- A toy robot stands and rolls on this wheel, which carries a closed ring of 11 track links. Radii are from the axle.
- Axle: an M4 screw. At the heel the wheel sits between two plates 16 mm apart, with a 1 mm nylon washer on each side; tightening the screw must make it drag.
- Links: hinge pitch 6.7 mm, 12 mm wide. Their flat inner faces lie at 10.3 mm and their outer faces at 12.5 mm.
- Each link has a window, 6.3 mm along the axle and 3.8 mm round the wheel, for driving it.
- The floor is at 12.9 mm; nothing but the links may touch it.
- Load: up to 4 N.
- 200,000 a year, coloured, pushed together by children.

The washers leave 16 − 2 = 14 mm, so the boss is 14 mm long and takes the clamp. Its bore is 4.3 mm at the middle and widens outward with 1° of draft, since the ABS mould parts at mid-width.

Eleven teeth stand on a rim of 10.2 mm radius, just under the links. A tooth is 2.6 mm by 4.4 mm at its root, which leaves at least 0.6 mm on each side in the window. It tapers by 4° and has rounded edges, so a link drops on easily. The tip, at 12.3 mm, stays 0.6 mm short of the floor while the ring of links is centred on the wheel. The rim, 5 mm wide, is narrower than the windows are long, so under load the wheel sinks about 0.2 mm before the rim rests on their edges. Teeth that reached 12.8 mm would thus be about 0.1 mm too long and touch the floor. A tip at 12.3 mm leaves about 0.4 mm under load and still reaches 2 mm into the links. Play in the links can use up some of that, so it has to be tested under load.

A solid wheel of this width would sink as it cools. Instead a 1.6 mm web joins boss, hub ring and rim, and four 1.2 mm ribs tie the hub ring to the boss. The gate is at a tooth's tip; its mark, too, must stay clear of the floor.

The model, in CadQuery:

```python
"""Sprocket."""

from math import radians, tan
import cadquery as cq

corner_r = 0.5
cross_span = 16
draft = 1
edge_r = 0.4
links = 11
tooth_w, tooth_t, tooth_tip_r, tooth_taper, tooth_corner_r = 4.4, 2.6, 12.3, 4, 0.9
rim_r, rim_w = 10.2, 5
hub_d, hub_w, boss_d, wheel_wall, wheel_web, wheel_ribs = 13.5, 13, 7.2, 1.2, 1.6, 4
wheel_bore = 4.3
washer_h = 1
boss_w = cross_span - 2 * washer_h


def taper(height):
    return height * tan(radians(draft))


def ring(inner, outer, height):
    """A ring's wall, drafted both ways from the parting."""
    half, lost = height / 2, taper(height / 2)
    return (
        cq.Workplane("XZ")
        .polyline([(inner, 0), (inner + lost, -half), (outer - lost, -half), (outer, 0), (outer - lost, half), (inner + lost, half)])
        .close()
        .revolve(360, (0, 0, 0), (0, 1, 0))
        .edges(">Z or <Z")
        .edges(cq.selectors.RadiusNthSelector(-1))
        .fillet(edge_r)
    )


def inside_corners(body, height):
    """The corners where a web of that height meets the walls."""
    return body.edges("%CIRCLE").filter(lambda e: abs(abs(e.Center().z) - height / 2) < 0.01)


tooth = (
    cq.Workplane("YZ", origin=(rim_r - wheel_wall / 2, 0, 0))
    .sketch()
    .rect(tooth_t, tooth_w)
    .vertices()
    .fillet(tooth_corner_r)
    .finalize()
    .extrude(tooth_tip_r - rim_r + wheel_wall / 2, taper=tooth_taper)
    .faces(">X")
    .edges()
    .fillet(corner_r)
)

web = (
    cq.Workplane("XY", origin=(0, 0, -wheel_web / 2))
    .circle(rim_r - wheel_wall / 2)
    .circle(boss_d / 2 - wheel_wall / 2)
    .extrude(wheel_web)
)
part = (
    web.union(ring(wheel_bore / 2, boss_d / 2, boss_w))
    .union(ring(hub_d / 2 - wheel_wall, hub_d / 2, hub_w))
    .union(ring(rim_r - wheel_wall, rim_r, rim_w))
)
part = inside_corners(part, wheel_web).fillet(edge_r)

ribs = (
    cq.Workplane("XY")
    .polarArray((boss_d + hub_d) / 4 - wheel_wall / 2, 180 / wheel_ribs, 360, wheel_ribs)
    .rect((hub_d - boss_d) / 2, wheel_wall)
    .extrude(hub_w / 2 - edge_r, both=True, taper=draft)
)
part = part.union(ribs)

for i in range(links):
    part = part.union(tooth.rotate((0, 0, 0), (0, 0, 1), i * 360 / links))

result = part
```
